The shelf on which operators set wafer pods has a welded frame of 30 mm steel tube with 3 mm walls. Its front needs a cover that can be taken off for service.

Measure x from the shelf's middle and heights from the floor.
- The frame's front face is plane, with M5 threads at x = ±192, at heights 450 and 915.
- The shelf's top plate is 480 mm wide. Its underside is at 935 and its front stands 1.5 mm before the frame.
- The side covers' outer faces are at x = ±240. Their front edges, and that of the floor sheet, end 0.5 mm behind the plane of the frame's face; hide them from the front.
- The floor sheet's lower face is at 432.
- Knees and trolleys touch it; it is wiped with alcohol. 20 a year.

This is the face that people bump into, so it is plain, flat and easy to wipe. A sheet of brushed stainless 304 needs no paint that could chip in a clean room.

At 1.5 mm thick it lies on the frame and comes flush with the top plate's front. It is 480 mm wide and runs from 432 to 934.5 mm, so it hides the front edges of the side covers and the floor sheet. The 0.5 mm seam at the top lets it come off without moving the top plate.

Four 5.5 mm holes take M5 button screws near the corners, with 0.5 mm of play for the welded frame's scatter. The tubes behind back up the rim. With no folds, the part is one laser cut, and its edges are dressed in the same step as the brushing.

The part in CadQuery (millimetres):

```python
"""Shelf front cover, drawn lying: y is the height from the floor, and the outer face is on z = 0."""

import cadquery as cq


def grid(xs, ys):
    return [(x, y) for x in xs for y in ys]


SHEET = 1.5
SEAM = 0.5
CLEAR = {3: 3.4, 4: 4.5, 5: 5.5, 6: 6.6}
SHELF_W = 480
SHELF_Z = 432
SEAT_Z = 950
SHELF_TOP = 15
SHELF_ROWS = (SHELF_Z + 18, SEAT_Z - 35)
SHELF_FRONT_SCREWS = grid((-192, 192), SHELF_ROWS)

result = (
    cq.Workplane("XY", origin=(0, 0, -SHEET))
    .moveTo(-SHELF_W / 2, SHELF_Z)
    .rect(SHELF_W, SEAT_Z - SHELF_TOP - SEAM - SHELF_Z, centered=False)
    .extrude(SHEET)
    .pushPoints(SHELF_FRONT_SCREWS)
    .circle(CLEAR[5] / 2)
    .cutThruAll()
)
```
